Two of these poles, one at each end of a pair of magnet rods, form the latch on a robot cube's side. The pole leads the rods' flux out to its face, where it meets the next cube's pole and also passes current.

Datum: centre of the pole face, z inward, x away from the rods. The rods are 1.587 mm across and butt on the inner flank at x = -0.635. Their axes are at y = ±0.794, z = 1.747. The pole passes a 1.55 x 3.85 mm slot with full-round ends, long in y, and is soldered in on its outer side.

The face is 6.25 mm from the cube's centre and 2.2225 mm off the side's middle. Round the corner stands the next side's pole, its mirror image about the cube's diagonal, of opposite polarity.

It must carry 4.0 T·mm² and a pull of 1.6 N. We use 784 a year.

A face of 1.27 x 3.175 mm fills the slot's width with 0.14 mm to spare each side and covers both rods' full breadth. Its 3.96 mm² carries the flux at 1.0 T. Mild steel is far from saturation there, so S235 does, and it solders well once tinned.

The pole is 2.54 mm deep, which ends it level with the backs of the rods. The corners are R0.3: they pass the slot's round ends with 0.11 mm, where square ones would all but touch.

The outer back edge is cut away at 30° over 1.4 mm of depth, leaving a 0.46 mm land. Less flux passes there, so less steel will do. The cut widens the gap to the opposite pole round the corner from 1.2 to 2.3 mm, so less flux leaks across, and it makes room for solder.

Each pole is milled face up on the end of a bar, then sawn off, so face and rod flank come from one set-up. The face is lapped after gluing.

The model, in build123d:

```python
"""Pole."""

from build123d import *

POLE_W, POLE_H, POLE_L = 1.27, 2.54, 3.175
POLE_R = 0.3  # the corners pass the slots' round ends with 0.1 to spare
RELIEF_H, RELIEF_ANGLE = 1.4, 30

with BuildPart() as pole:
    with BuildSketch():
        RectangleRounded(POLE_W, POLE_L, POLE_R)
    extrude(amount=POLE_H)
    relief = Pos(POLE_W / 2, 0, POLE_H - RELIEF_H) * Rot(Y=90 - RELIEF_ANGLE)
    split(bisect_by=Plane(relief), keep=Keep.BOTTOM)

result = pole.part
```
